The battery compartment of a spraying drone hangs under its hub and needs a floor. Datum: the floor's centre, y aft, sizes in mm.

- Two packs, 58 × 175 and 1.5 kg each, lie at x = ±30. A hard landing loads them with 9.4 g.
- Four posts with M3 threads carry the floor at (±68.5, ±94.5).
- Side panels, 1 thick, stand with their inner faces at x = ±71.5. Their tabs, 12 wide, enter the floor at y = ±25 and ±82. At y = ±63 their lower edges are cut away, at least 10 wide and 5 high, for the heads of the hangers' screws.
- Four hangers for accessory bars are fixed below at (±80, ±63), each by two M3 threads 17.4 apart in x; a front one pulls with up to 160 N.
- Two pack stops are screwed on from below at y = 91.5, x = ±22 and ±38.
- A 20 mm strap at y = 72 goes round both packs and under the floor.
- As light as possible, and it must drain. 120 a year.

Landing, the packs press with 3 kg × 9.4 g = 277 N. A flat 7075 sheet of 2 mm carries that to the four posts; the panels' tabs can't hold it up. I estimate it yields near 19 g, and a drop test has to confirm it.

That is for the packs alone. If a front hanger pulls its 160 N in the same landing, the side strip suffers most at y = -24, where a tab's slot leaves 20.8 of its width. The hanger bends it there with 160 × 31.5 / 189 × 118.5 = 3160 N·mm. Half the packs' load, 138.5 N over 175 mm, adds 69.25 × 70.5 - 0.791 × 63.5² / 2 = 3287 N·mm. In a sheet of 1.5 mm, which would carry the packs alone up to about 11 g, that is together 827 MPa, and 7075 yields at 503 MPa: an overload of 64%. So the sheet is 2 mm, which brings the 827 MPa down to 465 MPa and adds 25 g. That leaves only 8%, so the drop test must load the front hangers too.

One laser cut makes every feature, and no bend is needed. The plate is 152 × 202, just past the posts. Only at the hangers do ears, 14 wide, reach out to x = ±93.5.

Six windows of 48 square save weight and let water out. They leave webs of 12 between the packs and 8 across them, and each pack still overlaps the metal by 5 mm along both long edges. Corners of 6 mm radius spare the webs a sharp notch.

Slots of 12.3 × 1.2 take the panels' tabs. The strap passes slots of 25 × 4 right beside the packs, so it pulls straight down.

CAD program (CadQuery, mm):

```python
"""Bay floor."""

import cadquery as cq

PANEL = 1
TAB = 12
FLOOR = 2  # 1.5 would yield if a front hanger pulls in a hard landing
POST = 6
POST_AT = (68.5, 94.5)
BAY_TABS = (-82, -25, 25, 82)
BAY_SIDE_X, BAY_FRONT_Y = POST_AT[0] + POST / 2, -POST_AT[1] - POST / 2
PACK = (58, 175, 72)
STRAP_Y = 72
STRAP_W = 20
PACK_X = PACK[0] / 2 + 1
STOP_SCREW = (8, 4)
FLOOR_WINDOW = 48
FLOOR_WINDOWS = (2 * PACK_X, 56, 2, 3)
RAIL_X = 80
HANGER_Y = 63
HANGER_SCREW_X = 8.7
SIDES = (1, -1)
CLEAR = {2.5: 2.9, 3: 3.4, 4: 4.5, 5: 5.5}


def both_sides(at):
    return [(s * at[0], at[1]) for s in SIDES]


def corners(x, y):
    return [(a * x, b * y) for a in SIDES for b in SIDES]


HANGER_SCREWS = [(x + s * HANGER_SCREW_X, y) for x, y in corners(RAIL_X, HANGER_Y) for s in SIDES]
STOP_SCREWS = [(x + s * STOP_SCREW[0], y) for x, y in both_sides((PACK_X, PACK[1] / 2 + STOP_SCREW[1])) for s in SIDES]

ears = (
    cq.Workplane("XY")
    .pushPoints([(0, s * HANGER_Y) for s in SIDES])
    .rect(2 * (RAIL_X + 13.5), 14)
    .extrude(FLOOR)
)

# lightening windows
windows = (
    cq.Workplane("XY")
    .rarray(*FLOOR_WINDOWS)
    .rect(FLOOR_WINDOW, FLOOR_WINDOW)
    .extrude(FLOOR)
    .edges("|Z")
    .fillet(6)
)

floor = (
    cq.Workplane("XY")
    .rect(2 * (BAY_SIDE_X + 4.5), 2 * (3.5 - BAY_FRONT_Y))
    .extrude(FLOOR)
    .union(ears)
    .edges("|Z")
    .fillet(3)
    .cut(windows)
    .faces(">Z")
    .workplane(origin=(0, 0, FLOOR))
    .pushPoints(corners(*POST_AT) + HANGER_SCREWS + STOP_SCREWS)
    .hole(CLEAR[3])
    .pushPoints(both_sides((PACK[0] + 2, STRAP_Y)))
    .slot2D(STRAP_W + 5, 4, 90)
    .cutThruAll()
    .pushPoints([(s * (BAY_SIDE_X + PANEL / 2), y) for s in SIDES for y in BAY_TABS])
    .rect(PANEL + 0.2, TAB + 0.3)
    .cutThruAll()
)

result = floor
```
